Three charged electrodes in a row focus an ion beam in high vacuum, at up to 300 °C, and all three are alike, so 6,000 are made a year. Each lies in a ceramic cup with a seat 18.1 mm in diameter and 3 mm deep round a 14 mm passage, and the beam must pass on the axis. Its voltage comes through a 1.5 mm pin, which enters from the side at half the seat's depth and runs outward from 5 mm to 25 mm from the axis.

An electrode in the beam must be clean, non-magnetic and stable when hot, which points to stainless steel 316. A disc with a central hole is turned from bar in one clamping, so the hole runs true to the rim that locates it.

The disc is 18 mm across, which leaves 0.05 mm all round in the cup and a 2 mm ledge to rest on. It is 3 mm thick and fills the seat. The aperture is 3 mm.

A radial hole of 1.5 mm takes the pin, drilled in a jig at half the thickness. It leaves 0.75 mm of metal on each side. It stops 5 mm from the axis, so 3.5 mm of solid disc remains round the aperture and the pin cannot disturb the field there. The pin sits 4 mm deep in the hole, and laser tacks hold it there. The outer edges are broken by only 0.2 mm, enough to remove burrs.

CAD program (build123d, mm):

```python
"""Ion lens."""

import math
from build123d import *

UP = (0, 0, 1)
RIGHT = (1, 0, 0)
BACK = (0, 1, 0)
ADD = Mode.ADD
CUT = Mode.SUBTRACT


def stand(point, way=UP):
    """The place of a piece whose own z axis points this way."""
    return Plane(origin=point, x_dir=BACK if way[0] else RIGHT, z_dir=way).location


def rods(points, way, d, length, mode=ADD, draft=0):
    """Cylinders from these points along a way; with draft they narrow as they go."""
    with Locations(*[stand(p, way) for p in points]):
        foot = (Align.CENTER, Align.CENTER, Align.MIN)
        if draft:
            Cone(d / 2, d / 2 - length * math.tan(math.radians(draft)), length, align=foot, mode=mode)
        else:
            Cylinder(d / 2, length, align=foot, mode=mode)


def holes(points, way, d, length):
    rods(points, way, d, length, CUT)


def outline(*points, mode=ADD):
    """A polygon in a sketch, whichever way round its corners are listed."""
    turn = sum(a[0] * b[1] - b[0] * a[1] for a, b in zip(points, points[1:] + points[:1]))
    Polygon(*(points if turn > 0 else points[::-1]), align=None, mode=mode)


class Turning:
    """A turned piece along z. Outside and inside are steps (diameter, up to z, kind), from z = start upward.
    kind is a thread's pitch, and is left out where there is no thread; an inside diameter of 0 is solid."""

    def __init__(self, start, outside, inside=(), edge=0.3):
        self.start, self.end, self.edge = start, outside[-1][1], edge
        self.outside, self.inside = self.spans(outside), self.spans(inside or [(0, self.end)])

    def spans(self, steps):
        starts = [self.start, *(s[1] for s in steps)]
        return [(s[0], z, s[1], s[2] if len(s) > 2 else None) for s, z in zip(steps, starts)]

    def contour(self):
        """The outside as (radius, z), with its edges broken; threads start with a chamfer to their root."""
        points, sizes = [], [0, *(s[0] for s in self.outside), 0]
        for i, (d, z0, z1, kind) in enumerate(self.outside):
            size = 0.6 * kind if isinstance(kind, (int, float)) else self.edge
            low, high = (size if d - sizes[n] > 2 * size + 0.1 else 0 for n in (i, i + 2))
            points += [(d / 2 - low, z0), (d / 2, z0 + low), (d / 2, z1 - high), (d / 2 - high, z1)]
        return list(dict.fromkeys(points))

    def bore(self):
        return list(dict.fromkeys((d / 2, z) for d, z0, z1, _ in self.inside for z in (z0, z1)))

    def revolve(self):
        with BuildSketch(Plane.XZ) as section:
            outline(*self.contour(), *self.bore()[::-1])
        revolve(section.sketch, Axis.Z)

    def threads(self):
        return [{"male": male, "d": d, "pitch": kind, "from": [0, 0, z0], "to": [0, 0, z1]}
                for male, steps in ((True, self.outside), (False, self.inside))
                for d, z0, z1, kind in steps if isinstance(kind, (int, float))]


ION_LENS, LENS_PIN = Turning(0, [(18, 3)], [(3, 3)], 0.2), (1.5, 5, 25)  # the pin's diameter and the radii of its ends

with BuildPart() as lens:
    ION_LENS.revolve()
    holes([(LENS_PIN[1], 0, ION_LENS.end / 2)], RIGHT, LENS_PIN[0], 5)

result = lens.part
```
